The right handle of a bolt cutter pushes on its jaw through this part, which must also let the user take up wear. Take the centre bolt between the handles as datum, with the jaws shut. The right jaw's tail bolt is 24.55 mm right and 7 mm ahead. Both bolts have 7.9 mm shanks, 16.2 mm long and closed by a 12 mm washer, each passes through an 8 mm thick neighbour that needs 0.2 mm of side play, and a cut squeezes the two together with about 7.6 kN. An M6 × 1 screw, with a 4.8 mm plain point 8 mm long, must be able to spread the bolts by at least 0.4 mm and hold them there, secured by a lock nut on an 11.8 mm spring washer. The handle tube starts 27.8 mm right and 50 mm behind, angled 11 degrees outward, with a round-ended bore of 19 × 12 mm. It is crimped onto the head, with two dimples sunk 1.5 mm deep on the side of the bolts' heads, 13 and 27 mm from its mouth, which is flared by 1 mm to clear a root radius. The hand's 640 N acts 273 mm beyond its mouth. Annual quantity: 50,000.

A separate hinged arm would add a joint with play of its own. I make the head in one piece and let it flex. It is a 42CrMo4 forging, hardened to 38 HRC and painted.

A 6 mm slit runs down into a forged window and leaves two arms, one for each bolt, joined at the window's foot. The screw threads through the outer arm and bears in a seat 2 mm deep in the inner one. It sits 26 mm from the foot and the bolts about 43 mm, so a third of a turn spreads them by 0.33 × 43 / 26 = 0.55 mm. A cut loads the screw with up to 7.6 × 43 / 26 = 12.6 kN.

I estimate 850 MPa in the arms at that setting, against a yield of about 1050, so it is the limit. The outer arm, narrowed by its draft, is about 8.5 × 17 mm at the foot, a section modulus of 205 mm³, so the sprung arms alone press on the screw with 850 × 205 / 26 = 6.7 kN. With a cut that makes 19.3 kN, or 1070 MPa on the 4.8 mm point, so the screw must be harder than the head: 45 HRC at least. One straight 8.2 mm cut makes both forks. The shank is 41 mm long with a 2.5 mm root radius.

The model, in CadQuery:

```python
"""Right head. The origin is the centre bolt, Z points to the nuts, and the head is turned 14 degrees clockwise, so that the screw lies along X."""

import math

import cadquery as cq

LINK_D = 8
PIN_PLAY = 0.1
SIDE_PLAY = 0.2  # in the forks and under the bolts' washers
SLACK = cq.Vector(PIN_PLAY / 2, 0)
TAIL = cq.Vector(24.5, -74)
TAIL_PIN = TAIL + SLACK
TOGGLE = 7  # centre bolt behind the line of the tail bolts
RIGHT_EYE = cq.Vector(TAIL_PIN.x, TOGGLE)
DRAFT, FORGED_R = 6, 1.5
JAW_T = 8
HEAD_T = 17
FORK_W = JAW_T + SIDE_PLAY  # cut from the solid, both cheeks by one cutter in one set-up
SPOT_D, SPOT_DEPTH = 15, 1  # the washers' seats, which size the forged eyes to the bolts' shoulders
PANEL_SLOPE, PANEL_R = 30, 2
RIGHT_OUTLINE = [(16.7, -51.6, 3), (38.7, -47.4, 3), (38.3, -30, 60), (36.3, -16, 10), (33.8, -2, 2.5), (28.3, -1.5, 2), (35.5, 12, 7),
                 (23, 16.5, 7), (14, 6.5, 3), (8, 5.5, 3), (-11, 9.5, 8), (-1.5, -37, 58)]
WINDOW = [(9.8, -23.5, 3), (25, -41, 3.5), (29.5, -37, 3), (23.3, -19.8, 3), (15.5, -19, 3)]
RIGHT_PANEL = [(-12, -15, 2), (-12, -51, 2), (30.5, -43, 3), (22, -15, 2)]
RAMP_TOP, RAMP_ANGLE = -21, 6  # the inner arm thins toward the collar
ADJUSTER_TILT = 14  # the right head is made in this frame: u runs along the screw, v across it
SCREW_V, SLIT_U, SLIT_W, SLIT_END_V, BOSS_U, BOSS_D = -17, 9, 6, -27, 30.5, 13
FORK_FLOOR_V = -11
SCREW_D = 6
SCREW_PITCH = 1
SCREW_L = 32
POINT_U, TAP_DRILL = SLIT_U - 2, SCREW_D - SCREW_PITCH  # the tap drill runs on into the inner arm and seats the dog point
RIGHT_BORES = [-SLACK, RIGHT_EYE + SLACK]  # before the tilt
TUBE_AT = cq.Vector(27.8, -50)
SPLAY = 11
OVAL_WALL = 2.2
SHANK_W, SHANK_T, SHANK_L, NOSE_R, ROOT_R = 19, 12, 41, 5.5, 2.5
DIMPLE_YS, DIMPLE_R, DIMPLE_DEPTH = (-13, -27), 4, 1.5
DIMPLE_Z = SHANK_T / 2 + OVAL_WALL + DIMPLE_R - DIMPLE_DEPTH
RIGHT_SOCKET = cq.Location(TUBE_AT, cq.Vector(0, 0, 1), SPLAY)


def outline(corners, inset=0, z=0):
    """The arcs (start, middle, end, centre) at counterclockwise corners (x, y, radius), moved in by the inset."""
    arcs = []
    for i in range(len(corners)):
        x, y, r = corners[i]
        corner = cq.Vector(x, y, z)
        back = (cq.Vector(*corners[i - 1][:2], z) - corner).normalized()
        ahead = (cq.Vector(*corners[(i + 1) % len(corners)][:2], z) - corner).normalized()
        half = back.getAngle(ahead) / 2
        bisector = (back + ahead).normalized()
        centre = corner + bisector * (r / math.sin(half))
        reach = r / math.tan(half)
        convex = ahead.cross(back).z > 0
        radius = r - inset if convex else r + inset
        start, end = [centre + (corner + side * reach - centre).normalized() * radius for side in (back, ahead)]
        arcs.append((start, centre - bisector * radius, end, centre))
    return arcs


def flat(arcs):
    """The face within the arcs and the lines that join them."""
    edges = []
    for i, (start, middle, end, _) in enumerate(arcs):
        following = arcs[(i + 1) % len(arcs)][0]
        edges += [cq.Edge.makeThreePointArc(start, middle, end), cq.Edge.makeLine(end, following)]
    return cq.Face.makeFromWires(cq.Wire.assembleEdges(edges))


def quad(*points):
    return cq.Face.makeFromWires(cq.Wire.makePolygon(points, close=True))


def drafted(corners, height, angle):
    """A block on the corners, its flat and conical walls leaning in by the angle from XY up."""
    low = outline(corners)
    high = outline(corners, height * math.tan(math.radians(angle)), height)
    faces = [flat(low), flat(high)]
    for i in range(len(corners)):
        start, _, end, centre = low[i]
        top_start, _, top_end, top_centre = high[i]
        j = (i + 1) % len(corners)
        faces.append(quad(end, low[j][0], high[j][0], top_end))

        from_centre, to_end = start - centre, end - centre
        sector = cq.Solid.revolve(
            quad(centre, start, top_start, top_centre),
            math.degrees(from_centre.getAngle(to_end)),
            centre,
            centre + from_centre.cross(to_end),
        )
        faces.append(cq.Workplane(obj=sector).faces("%CONE").val())
    return cq.Workplane(obj=cq.Solid.makeSolid(cq.Shell.makeShell(faces)))


def head_forging(corners, window, panel, panel_floor, socket):
    recess = drafted(panel, HEAD_T / 4, -PANEL_SLOPE).faces("<Z").edges().fillet(PANEL_R)
    shank = (
        cq.Workplane("XZ", origin=(0, -SHANK_L, 0))
        .slot2D(SHANK_W, SHANK_T)
        .extrude(-SHANK_L - ROOT_R)
        .faces("<Y").edges().fillet(NOSE_R)
    )
    upper = cq.Workplane().box(200, 200, 50, centered=(True, True, False))
    shank = cq.Workplane(obj=shank.val().moved(socket)).intersect(upper)

    half = (
        drafted(corners, HEAD_T / 2, DRAFT)
        .cut(drafted(window, HEAD_T / 2, -DRAFT))
        .cut(cq.Workplane(obj=recess.val().moved(panel_floor)))
    )
    half = half.edges().filter(lambda e: min(v.Z for v in e.Vertices()) > 1).fillet(FORGED_R)

    def at_root(edge):
        """Whether the edge runs where the shank meets the head."""
        middle = edge.positionAt(0.5)
        point = cq.Vertex.makeVertex(*middle.toTuple())
        return middle.z > 0.1 and all(point.distance(s.val()) < 0.01 for s in (half, shank))

    forging = half.union(shank).edges().filter(at_root).fillet(ROOT_R).mirror("XY", union=True)
    for y in DIMPLE_YS:
        centre = (socket * cq.Location((0, y, -DIMPLE_Z))).toTuple()[0]
        forging = forging.cut(cq.Workplane(origin=centre).sphere(DIMPLE_R + OVAL_WALL, direct=(0, 1, 0)))
    return forging


def link_bores(points):
    """The bolts' bores through a head, with the seats of their washers."""
    tilted = cq.Workplane().transformed(rotate=(0, 0, -ADJUSTER_TILT))
    bores = tilted.pushPoints(points).circle(LINK_D / 2).extrude(HEAD_T, both=True)
    seats = tilted.workplane(offset=HEAD_T / 2 - SPOT_DEPTH).pushPoints(points).circle(SPOT_D / 2).extrude(HEAD_T)
    return bores.union(seats)


def right_forging():
    ramp = cq.Location((0, RAMP_TOP, HEAD_T / 2), (1, 0, 0), RAMP_ANGLE) * cq.Location((0, -RAMP_TOP, 0))
    forging = head_forging(RIGHT_OUTLINE, WINDOW, RIGHT_PANEL, ramp, RIGHT_SOCKET)
    return forging.rotate((0, 0, 0), (0, 0, 1), -ADJUSTER_TILT)


head = (
    right_forging()
    .cut(cq.Workplane(origin=(0, FORK_FLOOR_V, 0)).box(100, 30, FORK_W, centered=(True, False, True)))
    .cut(cq.Workplane(origin=(SLIT_U, SLIT_END_V, 0)).box(SLIT_W, 40, 2 * HEAD_T, centered=(False, False, True)))
)
for u, d in ((BOSS_U, BOSS_D), (SLIT_U + SLIT_W / 2, SCREW_D), (POINT_U, TAP_DRILL)):
    head = head.cut(cq.Workplane("YZ", origin=(u, SCREW_V, 0)).circle(d / 2).extrude(SCREW_L))
head = head.cut(link_bores(RIGHT_BORES))

result = head
```
